Two facing jaws hold a round steel billet, 35 mm across and at up to 1,150 °C, each pressed on by a gripper finger with about 450 N. With z measured down the tool and y from the mid-plane between the jaws, the billet's axis crosses at z = 421 and y = 0; the finger is a bar 20 mm wide and 22 mm thick, its inner face lies at y = 26, it ends at z = 352, and M6 screws pass through it at z = 322 and 342. The billet weighs 1.3 kg and may be turned any way up, scale falls on everything, and 600 jaws are needed a year.

The jaw touches the billet, so it must stand heat and scale. Stainless 304 resists scaling and conducts heat poorly, which protects the finger. It is milled from two sides, as a block with one vee and one groove needs no tool of its own.

A 90° vee centres the billet and touches it along two lines, over a head 58 mm wide. Two jaws at 450 N press with 2 × √2 × 450 = 1,270 N in all; at a friction of 0.2 that holds 250 N along the billet, which weighs 13 N.

Behind the vee 8.2 mm of steel remain. Each flank pushes with 318 N, 17.5 mm from the root, and bends it with about 9 MPa, low enough for hot steel.

The shank narrows to 36 mm. A groove 20.1 mm wide and 7 mm deep takes the finger's end, so it can't twist on its two screws. The jaw is 15 mm thick there, and M6 x 35 screws reach 13 mm into its threads.

The model, in FreeCAD:

```python
"""Jaw."""

import math
import FreeCAD as App
import Part
from FreeCAD import Vector

X, Y = Vector(1, 0, 0), Vector(0, 1, 0)

TANG_Y = (6, 26)
FINGER, FINGER_Z, FINGER_HOLES = (20, 22), (132, 352), (142, 162, 322, 342)
JAW_Y, JAW_SHANK, JAW_HEAD, JAW_Z = (11, 33), 36, 58, (312, 400, 442)
BILLET_D = 35
BILLET_Z = 421
VEE = BILLET_D / 2 * math.sqrt(2)
SCREW_D, SCREW_DEPTH = 6, TANG_Y[1] - JAW_Y[0] + 2
JAW_OUTLINE = [(JAW_SHANK / 2, JAW_Z[0]), (JAW_SHANK / 2, JAW_Z[1]), (JAW_HEAD / 2, JAW_Z[1]), (JAW_HEAD / 2, JAW_Z[2])]
JAW_R, GROOVE_W, GROOVE_END = 9, FINGER[0] + 0.1, FINGER_Z[1] + 7


def prism(points, direction):
    """A closed polygon, extruded."""
    return Part.Face(Part.makePolygon(points + points[:1])).extrude(direction)


def jaw_blank():
    outline = JAW_OUTLINE + [(-x, z) for x, z in JAW_OUTLINE[::-1]]
    blank = prism([Vector(x, JAW_Y[0], z) for x, z in outline], Y * (JAW_Y[1] - JAW_Y[0]))
    corners = [
        e for e in blank.Edges
        if abs(e.CenterOfMass.z - JAW_Z[1]) < 0.1 and abs(e.CenterOfMass.x) < JAW_SHANK / 2 + 1
    ]
    return blank.makeFillet(JAW_R, corners)


# locates the finger
groove = Part.makeBox(GROOVE_W, 20, GROOVE_END - (JAW_Z[0] - 10), Vector(-GROOVE_W / 2, TANG_Y[1], JAW_Z[0] - 10))
groove = groove.makeFillet(6, [e for e in groove.Edges if e.BoundBox.YLength > 19])

vee = prism(
    [Vector(-JAW_HEAD, y, z) for y, z in ((VEE, BILLET_Z), (0, BILLET_Z + VEE), (0, BILLET_Z - VEE))],
    X * (2 * JAW_HEAD),
)

screws = [Part.makeCylinder(SCREW_D / 2, SCREW_DEPTH, Vector(0, TANG_Y[1], z), -Y) for z in FINGER_HOLES[2:]]

jaw = jaw_blank()
for tool in [groove, vee] + screws:
    jaw = jaw.cut(tool)

result = jaw.removeSplitter()
Part.show(result)
```
